Close the rear end of a roller conveyor deck on a robot, and carry its electronics. The datum is the middle of the deck's underside, x to the right seen from outside. Two side frames, 100 mm high, end between x 225 and 285 on either side, with M4 nuts at x ±258.5, heights 13 and 83. A sheet box, 442 wide, 144 high and 53 deep, covers the outside. M4 screws rise through its floor at x -170, 0 and 170, 28 mm out; two more nuts lie in it at x ±204, height 116. Inside it go a circuit board (holes 100 x 60 about x 100, height 80) and a controller (110 x 50 about x -100, height 80). Leads pass at x ±200, height 23, and an M20 gland at x 171, height 22. Bins don't strike this part. 200 a year.

Nothing heavy hits the plate, so 1.9 mm 5052-H32 sheet is enough. It is laser cut, bent once, and drilled for its pressed-in nuts and standoffs. It spans the full 570 mm over both frames and stands 144 mm high, level with the box, with 10 mm upper corners.

The box's floor screws need something to bite on from below. I bend a ledge 426 mm long out of the lower edge, reaching 40 mm outward and lying 1.9 mm up, so that the box's floor slips beneath it. Clinch nuts in the ledge take the three screws. The ledge also stiffens the long lower edge. A notch in the blank frees the bend from the plate at both ends.

Board and controller stand on pressed-in standoffs, so both can be fitted and wired before the box goes on. The lead holes are 20 mm for grommets, and the gland gets 20.3 mm.

The part in build123d (millimetres):

```python
"""End plate."""

import math
from functools import cache
from build123d import *

SHEET = 1.9
PLUG_WAY = 20
WELD_TAB = (30, 36)
WELD_TAB_HOLE = 26
POST_X = 183
CABLE_IN_SLOT = 11.75
LANE = 450
FRAME_W = 60
END_SCREW_X, END_SCREW_ZS = 33.5, (13, 83)
END_H = 144
END_R = 10
BOX_W = 442
BOX_SCREW_XS, BOX_SCREW_Y, END_HOLE, GLAND_AT = (-170, 0, 170), 28, (200, 23), (POST_X - CABLE_IN_SLOT, 22)
DECK_BOARD_AT = (100, 80)
DECK_BOARD_HOLES = (100, 60)
CONTROLLER_AT = (-100, 80)
CONTROLLER_HOLES = (110, 50)
CLEAR = {3: 3.4, 4: 4.5, 5: 5.5, 6: 6.6, 8: 9, 10: 11, 12: 12.5}
CLINCH_HOLE = 5.4
STANDOFF_HOLE = 4.2


def grid(size, at=(0, 0)):
    """The two or four corners of a hole pattern."""
    return sorted({(at[0] + sx * size[0] / 2, at[1] + sy * size[1] / 2) for sx in (-1, 1) for sy in (-1, 1)})


def folded(points, t, radius=None):
    """Section of a bent sheet whose middle line runs through the points; the inside radius is one thickness unless given."""
    points = [Vector(*p) for p in points]
    ways = [(b - a).normalized() for a, b in zip(points, points[1:])]
    left = [Vector(-w.Y, w.X) * t / 2 for w in ways]
    with BuildSketch() as sketch:
        with BuildLine():
            for side in (1, -1):
                here = points[0] + left[0] * side
                for k, knee in enumerate(points[1:-1]):
                    back = ((radius or t) + t / 2) * math.tan(math.radians(ways[k].get_angle(ways[k + 1])) / 2)
                    start, end = knee - ways[k] * back + left[k] * side, knee + ways[k + 1] * back + left[k + 1] * side
                    Line(here, start)
                    TangentArc(start, end, tangent=ways[k])
                    here = end
                Line(here, points[-1] + left[-1] * side)
            Line(points[0] + left[0], points[0] - left[0])
            Line(points[-1] + left[-1], points[-1] - left[-1])
        make_face()
    return sketch.sketch


def holes(d, spots, depth, plane=Plane.XY):
    """Holes that reach depth to both sides of the plane."""
    with Locations(plane), Locations(*spots):
        Cylinder(d / 2, 2 * depth, mode=Mode.SUBTRACT)


END_SCREWS = [(side * (LANE / 2 + END_SCREW_X), z) for side in (-1, 1) for z in END_SCREW_ZS]
END_STANDOFFS = grid(DECK_BOARD_HOLES, DECK_BOARD_AT) + grid(CONTROLLER_HOLES, CONTROLLER_AT)
BOX_SCREWS = [(x, -BOX_SCREW_Y) for x in BOX_SCREW_XS]
BOX_TABS = grid((BOX_W - 2 * SHEET - WELD_TAB[0], 0), (0, END_H - SHEET))
BOX_TAB_SCREWS = [(x, z - WELD_TAB_HOLE) for x, z in BOX_TABS]


@cache
def make_end_plate():
    """Its outer face is at y = 0; a ledge along the bottom carries the end box."""
    t, ledge = SHEET, BOX_W - 16
    with BuildPart() as plate:
        with BuildSketch(Plane.XZ) as blank:
            Rectangle(LANE + 2 * FRAME_W, END_H, align=(Align.CENTER, Align.MIN))
            fillet(blank.vertices().group_by(Axis.Y)[-1], END_R)
            RectangleRounded(ledge + 6, 2 * (3 * t + 2), 1, mode=Mode.SUBTRACT)
        extrude(amount=-t)
        extrude(Plane.YZ * folded([(t / 2, 20), (t / 2, 1.5 * t), (-BOX_SCREW_Y - 12, 1.5 * t)], t), ledge / 2, both=True)
        holes(CLEAR[4], END_SCREWS + BOX_TAB_SCREWS, 5, Plane.XZ)
        holes(PLUG_WAY + 0.3, [GLAND_AT], 5, Plane.XZ)
        holes(STANDOFF_HOLE, END_STANDOFFS, 5, Plane.XZ)
        holes(20, [(-END_HOLE[0], END_HOLE[1]), END_HOLE], 5, Plane.XZ)
        holes(CLINCH_HOLE, BOX_SCREWS, 10)
    return plate.part


result = make_end_plate()
```
